- Sets the exact angle at which a swinging flange stops.
- Datum: the contact point at the middle setting, 67.5 mm from the swivel axis.
- The flange's hardened pin, 15 mm across, lands square on the screw's end and is held there with 1.26 kN, up to 800 times an hour.
- Adjustment: 3 degrees either way, or 3.5 mm along the screw, from the far end.
- Block: M10 x 1 thread, 44 mm long, starting 4.5 mm behind the contact point. At the far side sits a lock nut 8 mm thick.
- At every setting the tip must stand out of the block and the nut must be full of thread.
- Oil mist; 600 a year.

A round pin on a flat end touches along a line. With 7.4 mm of flat, 1.26 kN gives about 910 MPa of contact pressure. Soft steel would flatten there and the angle would drift, so the screw is 42CrMo4 with its tip hardened and ground. The rest stays tough.

The length follows from the adjustment. Block and nut take 44 + 8 = 52 mm, and 4.5 mm at each end makes 61. Screwed 3.5 mm either way, the tip still stands 1 mm out of the block, or the tail 1 mm out of the nut.

The tip is turned down to 8 mm, so that a burr raised by the pin can't catch in the thread. A 5 mm hexagon socket in the tail lets the fitter hold the setting while he locks the nut. One turn moves the stop by 0.85 degrees.

The model, in CadQuery:

```python
"""Stop screw. The hardened tip lies on z = 0."""

import math
import cadquery as cq

M10_FINE = (10, 1, 9)
STOP_L, STOP_TIP_D, STOP_TIP_L = 61, 8, 4
STOP_KEY, STOP_SOCKET, STOP_DRILL, STOP_MOUTH = 5, 4, 6, 0.6  # hexagon socket


def turned(profile):
    """Revolves (radius, place along the axis) points about Z."""
    return cq.Workplane("XZ").polyline(profile).close().revolve(360, (0, 0, 0), (0, 1, 0))


def drilled(d, depth, lead, z, point=140):
    """A drilled hole down from z with a 90 degree chamfer at its mouth; depth is that of the full diameter."""
    tip_depth = depth + d / 2 / math.tan(math.radians(point / 2))
    return turned([(0, z), (d / 2 + lead, z), (d / 2, z - lead), (d / 2, z - depth), (0, z - tip_depth)])


def hexagon(across_flats, z, height):
    return (
        cq.Workplane("XY", origin=(0, 0, z))
        .polygon(6, across_flats / math.cos(math.radians(30)))
        .extrude(height)
    )


r, tip = M10_FINE[0] / 2, STOP_TIP_D / 2
screw = (
    turned([(0, 0), (tip - 0.3, 0), (tip, 0.3), (tip, STOP_TIP_L), (r, STOP_TIP_L + r - tip), (r, STOP_L - 0.8), (r - 0.8, STOP_L), (0, STOP_L)])
    .cut(drilled(STOP_KEY, STOP_DRILL, STOP_MOUTH, STOP_L))
    .cut(hexagon(STOP_KEY, STOP_L - STOP_SOCKET, STOP_SOCKET))
)

result = screw
```
